This propeller moves 10 m³/h of filtered pool water against about 0.025 bar. It turns at 3,600 rpm on a motor that gives 0.08 N m, with peaks of 0.25 N m. Seen from the shaft's free end it turns clockwise, and it must drive the water from the motor toward that end. The shaft ends in a 4 mm stub with two flats 3 mm apart; the length between its two 9 mm washers is 12 mm. The surrounding duct narrows to 53.7 mm at the far washer, and its intake openings end just before the near one. Two pumps per machine make 120,000 a year.

With the speed fixed by the motor, pitch sets the flow. A 36 mm pitch at 60 turns a second would advance 2.2 m/s without slip; the duct needs about 1.3 m/s, which leaves room for slip under pressure.

The diameter is 52.5 mm, so at least 0.6 mm stays free at the tips. Three blades, 2 mm thick along the shaft, each span about 81 degrees at the widest and 60 at the hub. Seen along the shaft they leave gaps of at least 39 degrees, so a two-part injection mould can open straight, its parting line climbing with each blade.

PP with 30% glass takes up almost no water and is stiffer than plain PP, which matters with so small a tip gap. The 11 mm hub is 12 mm long and clamped between the washers. Two flats in its bore carry the torque; the bore is snug half way along, where two mould pins meet.

The model, in build123d:

```python
"""Propeller. Three blades on a hub that sits on the stub's two flats, clamped between washers; its bore is snug half way along."""

import math
from build123d import *

DRAFT, RIB_DRAFT = 1, 0.6
STUB_D = 4
STUB_FLATS = 3
PROP_L = 12
PROP_D, PROP_HUB_D, PROP_PITCH, BLADES, BLADE_SWEEP, BLADE_T = 52.5, 11, 36, 3, 90, 2


def tan(degrees):
    return math.tan(math.radians(degrees))


def polar(radius, degrees):
    return radius * math.cos(math.radians(degrees)), radius * math.sin(math.radians(degrees))


def outline(points, plane=Plane.XY, grow=0.0):
    """A face from corners (u, v) or (u, v, radius), moved outward by grow."""
    corners = [Vector(p[0], p[1]) for p in points]
    turning = math.copysign(1, sum(a.cross(b).Z for a, b in zip(corners, corners[1:] + corners[:1])))
    runs = []
    for k, corner in enumerate(corners):
        into, away = (corner - corners[k - 1]).normalized(), (corners[(k + 1) % len(corners)] - corner).normalized()
        sides = [Vector(way.Y, -way.X) * turning for way in (into, away)]
        corner += (sides[0] + sides[1]) * (grow / (1 + into.dot(away)))
        if len(points[k]) == 2:
            runs.append([corner])
            continue
        radius = max(points[k][2] + grow * math.copysign(1, into.cross(away).Z * turning), 0.3)
        half = math.acos(into.dot(away)) / 2
        crown = corner + (away - into).normalized() * (radius / math.cos(half) - radius)
        runs.append([corner - into * radius * math.tan(half), crown, corner + away * radius * math.tan(half)])
    edges = []
    for run, following in zip(runs, runs[1:] + runs[:1]):
        edges += [Edge.make_three_point_arc(*run)] if len(run) == 3 else []
        edges += [Edge.make_line(run[-1], following[0])] if (run[-1] - following[0]).length > 1e-6 else []
    return plane * Face(Wire(edges))


def box(u0, u1, v0, v1, radius=None):
    return [(u, v, radius) if radius else (u, v) for u, v in ((u0, v0), (u1, v0), (u1, v1), (u0, v1))]


def prism(points, start, end, draft=0.0, plane=Plane.XY, grow=0.0):
    """The outline drawn from start to end along the plane's normal, narrowing by the draft."""
    first = outline(points, plane.offset(start), grow)
    if not draft:
        return Solid.extrude(first, plane.z_dir * (end - start))
    last = outline(points, plane.offset(end), grow - abs(end - start) * tan(draft))
    return Solid.make_loft([first.outer_wire(), last.outer_wire()], ruled=True)


def rod(diameter, start, end, draft=0.0, at=(0, 0), plane=Plane.XY):
    """A round boss or pin from start to end along the plane's normal, narrowing by the draft."""
    foot = Plane(plane.from_local_coords((*at, start)), plane.x_dir, plane.z_dir * math.copysign(1, end - start))
    length = abs(end - start)
    return Solid.make_cone(diameter / 2, diameter / 2 - length * tan(draft), length, foot) if draft else Solid.make_cylinder(diameter / 2, length, foot)


def section(points):
    """A half section (radius, z) to revolve about Z."""
    return outline(points, Plane.XZ)


def both(*shapes):
    """The shapes, and their twins half a turn about Z."""
    return [*shapes, *(shape.rotate(Axis.Z, 180) for shape in shapes)]


def round_z(shape, angles):
    return [shape.rotate(Axis.Z, angle) for angle in angles]


def spaced(count, first=0):
    return [first + 360 * k / count for k in range(count)]


CUT, KEEP = dict(mode=Mode.SUBTRACT), dict(mode=Mode.INTERSECT)


def helicoid(r0, r1, low, high, start, end):
    """A strip between two radii that climbs at the propeller's pitch, from one angle to another."""
    steps = [start + (end - start) * k / 6 for k in range(7)]
    rise = lambda angle: (PROP_L - BLADE_T) / 2 + (angle - BLADE_SWEEP / 2) * PROP_PITCH / 360
    return Solid.make_loft([section(box(r0, r1, rise(angle) + low, rise(angle) + high)).outer_wire().rotate(Axis.Z, angle) for angle in steps])


def flatted(diameter, flats, start, end, draft=0.0):
    """A round with two flats."""
    with BuildPart() as solid:
        add(rod(diameter, start, end, draft))
        add(both(prism(box(flats / 2, diameter, -diameter, diameter), start, end, -draft)), **CUT)
    return solid.part


def under_blades(radius):
    return round_z(helicoid(PROP_HUB_D / 2 - 2, radius, -16, BLADE_T / 2, 0, BLADE_SWEEP), spaced(BLADES))


r = PROP_D / 2
with BuildPart() as blade:
    add(helicoid(PROP_HUB_D / 2 - 1.5, r + 2, 0, BLADE_T, 0, BLADE_SWEEP))
    with BuildSketch() as plan:
        add(Face(Wire.make_circle(r)).rotate(Axis.Z, 200))
        add(outline([polar(2, BLADE_SWEEP / 2), polar(3 * r, 1), polar(3 * r, BLADE_SWEEP - 1)]), **KEEP)
        fillet(plan.vertices().sort_by_distance((0, 0, 0))[-2:], 7)
    extrude(amount=PROP_L + 1, **KEEP)
with BuildPart() as roots:  # under each blade the hub's draft runs the other way
    add(under_blades(PROP_HUB_D))
    add(rod(PROP_HUB_D + 0.1, 0, PROP_L, -DRAFT), **KEEP)
with BuildPart() as propeller:
    add([rod(PROP_HUB_D, 0, PROP_L, DRAFT), *roots.solids()])
    add(round_z(blade.part, spaced(BLADES)))
    add([*(flatted(STUB_D, STUB_FLATS, PROP_L / 2, end, -RIB_DRAFT) for end in (0, PROP_L)), rod(STUB_D + 0.8, 0, 0.9, 45)], **CUT)

result = propeller.part
```
